The core fills a drone's left wing and keeps its thin plastic skins from buckling in hot sun. Datum: the leading edge at the root; x outboard, y aft, z up.

- Chord 462 mm at the root and 132 at x = 592, swept back 396; thickness about 52 and 15 mm. The skins are 0.6 mm thick; with the bond line, the core's faces lie 0.75 mm under the surface.
- Ribs bound it at x = 3 and 574. A nose channel ends 7 mm behind the leading edge; a hinge spar starts 15.2 mm ahead of the hinge, which lies 37 mm ahead of the trailing edge.
- Carbon caps, 8 × 1 mm, run above and below from y = 145 at the root to 420 at the tip.
- An 18 mm sleeve starts at y = 248, z = 10, runs 230 mm out and falls 2.8 degrees. A 6 mm rib crosses its end at x = 216.
- Root fittings lie at y = 50, 209 and 353; the last feeds a servo lead.
- A servo frame, 66.6 × 64.6 mm, sits at x = 293, y = 363, turned 6.4 degrees with the hinge line, its outboard end aft. Its bars back the upper skin.
- Unsupported upper skin: 13 mm at most.

The skins need support everywhere and strength almost nowhere, which points to foam, routed from a block first from beneath and then from above.

Solid foam would be needlessly heavy, so rows of slots go right through it. Each is 13 mm wide, the most the skin may span, and the usual pitch of 17 mm leaves 4 mm webs. The slots stop 7 mm from the spar's line, so foam stays beside the 8.4 mm cap grooves, and 5 mm from the rear edge.

Everything at the root is let in from beneath, so one setup cuts all the channels and no root fitting breaks the upper surface. The sleeve falls outboard while a router cuts level floors. Its channel therefore has two steps, 16.5 and 13.8 mm above the datum, instead of one deep cut. Near the root the sleeve's top stands higher than the first step, in the 13 mm slot above it, and so that slot runs on to the root rib. A level floor over the whole sleeve would lie at 19.2 mm and leave only 0.4 mm of foam above its rear edge at the root, too thin to rout; where that tore away, the upper skin would span 16 mm, not 13. The step at 16.5 mm leaves 3 mm of foam there and still clears the round sleeve. The lead's channel widens from 12 to 20 mm near the servo. Under the wider channels the lower skin spans more than 13 mm, which is to be tested.

The servo frame gets a window of 67 × 65 mm, and the cross rib a slot 6.3 mm wide, both with room for glue.

The model, in CadQuery:

```python
"""Left core."""

import math
import cadquery as cq

FIT, GLUE = 0.2, 0.15  # play round sintered and cut pieces; bond line
PLY = 3
UPPER, LOWER = 1, -1
PANEL, ROOT_CHORD, TIP_CHORD, TIP_SETBACK = 592, 462, 132, 396
DIHEDRAL = 2.8
WASHOUT, REFLEX = 6.5, 5  # the wedge in which each section ends is turned up
POLE_STATIONS = (0, 0, 0.13, 0.45, 0.75, 1)  # Bezier poles of the section, as shares of the chord ahead of the hinge spar
POLE_HEIGHTS = {UPPER: ((30, 52, 46), (8, 19, 13)), LOWER: ((13, 21, 14), (4, 2, 3))}  # at root and tip
SKIN = 0.6
ELEVON_MIDDLE = 291
ELEVON_CHORD = 37
HINGE_HEIGHT = 6
EDGE_THICK = 2 * SKIN
HINGE_SPAR = (-15.5, -3.5)
TIP_RIB_X, CAP_LAP = 574, 10
SPAR_LINE, CAP_SIZE, CAP_SINK, CAP_MITRE = 0.52, (648, 8, 1), (0.2, 0.4), 25  # the carbon caps cross the sleeve's end, above and below it
NOSE_DEPTH = 7
SLOT_WIDTH, SLOT_PITCH, SLOT_FIRST, BAYS = 13, 17, 20, [(9, 208), (224, 392), (397, 567)]  # the rows count from the sleeve
NOSE_BAND, SPAR_BAND, REAR_BAND, SLOT_CORNER, NOTCH_CORNER = NOSE_DEPTH + 4, 7, 5, 5.2, 4.2
JOINER_AT = (248, 10)
SLEEVE_D = 18
SLEEVE_LENGTH = 230
SLEEVE_RIB_X, SLEEVE_RIB_Y, SLEEVE_RIB_THICK = 216, (198, 298), 6  # ties both caps to the sleeve
DOWEL_AT = (50, 10)
DOWEL_LENGTH = 30
DOWEL_PROUD = 10
DOWEL_FLANGE = (16, 2)
TANG_AT = (209, 10)
TANG_HEAD = (32, 9)
PLUG_AT = (353, -3)
PLUG_SIZE = (11, 5)
COVER_CENTRE = (-13, -94)
COVER_SIZE = (62, 60)
COVER_CORNER = 3
FRAME_RIM = 2.3
HINGE_SWEEP = math.degrees(math.atan2(TIP_SETBACK + TIP_CHORD - ROOT_CHORD, PANEL))
NOSE_SWEEP = math.degrees(math.atan2(TIP_SETBACK, PANEL))
HINGE_LINE = (cq.Location((ELEVON_MIDDLE, ROOT_CHORD + ELEVON_MIDDLE * math.tan(math.radians(HINGE_SWEEP)), 0))
              * cq.Location((0, 0, 0), (0, 0, 1), HINGE_SWEEP) * cq.Location((0, -ELEVON_CHORD, 0)))  # in the wing frame
TIP_DROP = TIP_CHORD * math.tan(math.radians(WASHOUT)) - ELEVON_CHORD * math.tan(math.radians(REFLEX))  # of the leading edge
INSIDE = SKIN + GLUE  # how far ribs and cores lie under the wing's surface


def wedge(v):
    """Half the thickness of the straight wedge in which the section ends."""
    return (HINGE_HEIGHT - (HINGE_HEIGHT - EDGE_THICK) * v / ELEVON_CHORD) / 2


def on_wedge(v, side, inset=0):
    """The height of the wedge's upper or lower face, v behind the hinge."""
    return v * math.tan(math.radians(REFLEX)) + side * (wedge(v) - inset)


def leading_edge(x):
    return TIP_SETBACK * x / PANEL


def behind_hinge(x, v):
    """The y, at span station x, of the line that lies v behind the hinge."""
    sweep = math.radians(HINGE_SWEEP)
    return ROOT_CHORD + x * math.tan(sweep) + (v - ELEVON_CHORD) / math.cos(sweep)


def poles(x, side, inset):
    """Poles of the upper or lower curve at station x, from the leading edge to the hinge spar."""
    front, rear, hinge = leading_edge(x), behind_hinge(x, HINGE_SPAR[0]), behind_hinge(x, 0)
    stations = [front + share * (rear - front) for share in POLE_STATIONS]
    rises = [0, *(root + (tip - root) * x / PANEL - inset for root, tip in zip(*POLE_HEIGHTS[side]))]
    heights = [side * rise - TIP_DROP * x / PANEL * (hinge - y) / (hinge - front) for y, rise in zip(stations, rises)]
    heights += [on_wedge((y - hinge) * math.cos(math.radians(HINGE_SWEEP)), side, inset) for y in stations[-2:]]
    return [cq.Vector(x, y + 1.2 * inset * (y == front), z) for y, z in zip(stations, heights)]


def on_wing(x, t, side, inset=0):
    """The point at t (0 to 1) of that curve."""
    return sum((p * (math.comb(5, k) * t ** k * (1 - t) ** (5 - k)) for k, p in enumerate(poles(x, side, inset))), cq.Vector())


def wing_section(x, inset=0):
    """The section at station x, from the leading edge to the hinge spar."""
    upper, lower = (poles(x, side, inset) for side in (UPPER, LOWER))
    return cq.Wire.assembleEdges([cq.Edge.makeBezier(upper), cq.Edge.makeLine(upper[-1], lower[-1]), cq.Edge.makeBezier(lower)])


def wing_body(x0, x1, inset=0):
    """A loft from x0 to x1 through sections that stand 40 apart at most."""
    bays = math.ceil((x1 - x0) / 40)
    return cq.Workplane(obj=cq.Solid.makeLoft([wing_section(x0 + (x1 - x0) * k / bays, inset) for k in range(bays + 1)]))


def cap_groove(side):
    """The room that a spar cap takes in core and ribs."""
    root, tip = (on_wing(x, SPAR_LINE, side, INSIDE + sink + CAP_SIZE[2]) for x, sink in zip((PLY / 2, TIP_RIB_X + CAP_LAP), CAP_SINK))
    along = (tip - root).normalized()
    floor = cq.Plane(origin=(root + tip) * 0.5, xDir=along, normal=cq.Vector(0, 0, side) - along * (along.z * side))
    point = (PLY / 2 - GLUE) / along.x + CAP_SIZE[1] / 2 * math.tan(math.radians(CAP_MITRE))  # the mitred end reaches through the root rib
    return (cq.Workplane(floor)
            .center((CAP_SIZE[0] - (tip - root).Length) / 2 - point - 10 + GLUE, 0)
            .box(CAP_SIZE[0] + 20, CAP_SIZE[1] + 2 * FIT, 5, centered=(True, True, False)))


def cover_room(grow=0):
    """The servo cover's outline, right through the wing."""
    return (cq.Workplane(cq.Plane(HINGE_LINE))
            .center(*COVER_CENTRE)
            .box(COVER_SIZE[0] + 2 * grow, COVER_SIZE[1] + 2 * grow, 100)
            .edges("|Z").fillet(COVER_CORNER + grow))


def core_slots():
    """The lightening slots: rows along the span, ahead of the spar and behind it."""
    def clear_of(line, band):
        """Two points of the line that lies a band and a corner's radius behind (+) or ahead of (-) a swept line."""
        shift = (band + math.copysign(SLOT_CORNER, band)) * math.hypot(PANEL, line(PANEL) - line(0)) / PANEL
        return [(x, line(x) + shift) for x in (0, PANEL)]

    def spar(x):
        return on_wing(x, SPAR_LINE, UPPER).y

    (a, b), (c, d) = clear_of(leading_edge, NOSE_BAND), clear_of(spar, -SPAR_BAND)
    meet = (c[1] - a[1]) / (c[1] - a[1] + b[1] - d[1])
    below = cq.Workplane("XY", origin=(0, 0, -50))
    fields = (below
              .polyline([a, (meet * PANEL, a[1] + meet * (b[1] - a[1])), c]).close()
              .polyline(clear_of(spar, SPAR_BAND) + clear_of(lambda x: behind_hinge(x, HINGE_SPAR[0]), -REAR_BAND)[::-1]).close()
              .extrude(1))
    bay = cover_room(FRAME_RIM + REAR_BAND).faces("<Z").val().BoundingBox()
    rows = cq.Workplane("XY", origin=(0, 0, -50))
    for y in (*range(JOINER_AT[0] - SLOT_FIRST, 0, -SLOT_PITCH), JOINER_AT[0], *range(JOINER_AT[0] + SLOT_FIRST, ROOT_CHORD, SLOT_PITCH)):
        for x0, x1 in BAYS:
            if (x0, y) == (BAYS[0][0], JOINER_AT[0]):
                x0 = -2 * SLOT_CORNER  # the sleeve's top stands in this slot, which runs on to the root rib
            beside_servo = x0 < ELEVON_MIDDLE < x1 and bay.ymin < y + SLOT_WIDTH / 2 and y - SLOT_WIDTH / 2 < bay.ymax
            for start, end in [(x0, bay.xmin), (bay.xmax, x1)] if beside_servo else [(x0, x1)]:
                rows = rows.moveTo((start + end) / 2, y).rect(end - start - 2 * SLOT_CORNER, SLOT_WIDTH - 2 * SLOT_CORNER)
    return (rows.extrude(1).intersect(fields)
            .faces("<Z").wires().toPending()
            .offset2D(SLOT_CORNER)
            .extrude(100, combine=False))


def over_sleeve(x, beside=0):
    """The height that just clears the sleeve, which falls outboard through the wing, at station x and so far beside its axis."""
    return round(JOINER_AT[1] + math.sqrt((SLEEVE_D / 2 + FIT) ** 2 - beside ** 2) - x * math.tan(math.radians(DIHEDRAL)), 1)


CHANNELS = [(JOINER_AT[0], SLEEVE_D + 0.6, -6, SLEEVE_LENGTH / 2, over_sleeve(0, SLOT_WIDTH / 2)),  # clears the sleeve beside its slot
            (JOINER_AT[0], SLEEVE_D + 0.6, SLEEVE_LENGTH / 2 - 15, SLEEVE_LENGTH + 5, over_sleeve(SLEEVE_LENGTH / 2 - 5)),
            (DOWEL_AT[0], DOWEL_FLANGE[0] + 1, -6, DOWEL_LENGTH - DOWEL_PROUD + 5, DOWEL_AT[1] + DOWEL_FLANGE[0] / 2 + FIT),
            (TANG_AT[0], TANG_HEAD[0] + 1, -6, 20, TANG_AT[1] + PLY / 2 + FIT),
            (PLUG_AT[0], PLUG_SIZE[0] + 1, -6, BAYS[1][0] + 15, PLUG_AT[1] + PLUG_SIZE[1] / 2 + 0.5),
            (PLUG_AT[0] + 3, PLUG_SIZE[0] + 9, BAYS[1][0] + 2, ELEVON_MIDDLE - 20, PLUG_AT[1] + PLUG_SIZE[1] / 2 + 0.5)]


def make_left_core():
    nose = (cq.Workplane("XY")
            .box(3 * PANEL, 200, 200)
            .translate((0, NOSE_DEPTH + GLUE - 100, 0))
            .rotate((0, 0, 0), (0, 0, 1), NOSE_SWEEP))
    sleeve_rib = (cq.Workplane("XY", origin=(SLEEVE_RIB_X, sum(SLEEVE_RIB_Y) / 2, -50))
                  .slot2D(SLEEVE_RIB_Y[1] - SLEEVE_RIB_Y[0] + SLEEVE_RIB_THICK + 2 * GLUE, SLEEVE_RIB_THICK + 2 * GLUE, 90)
                  .extrude(100))
    core = (wing_body(PLY + GLUE, TIP_RIB_X - GLUE, INSIDE)
            .cut(nose)
            .cut(cap_groove(UPPER))
            .cut(cap_groove(LOWER))
            .cut(core_slots())
            .cut(sleeve_rib)
            .cut(cover_room(FRAME_RIM + FIT)))
    for y, width, start, end, floor in CHANNELS:
        channel = (cq.Workplane("XY", origin=((start + end) / 2, y, floor - 50))
                   .box(end - start, width, 50, centered=(True, True, False))
                   .edges("|Z").fillet(NOTCH_CORNER))
        core = core.cut(channel)
    return core


result = make_left_core()
```
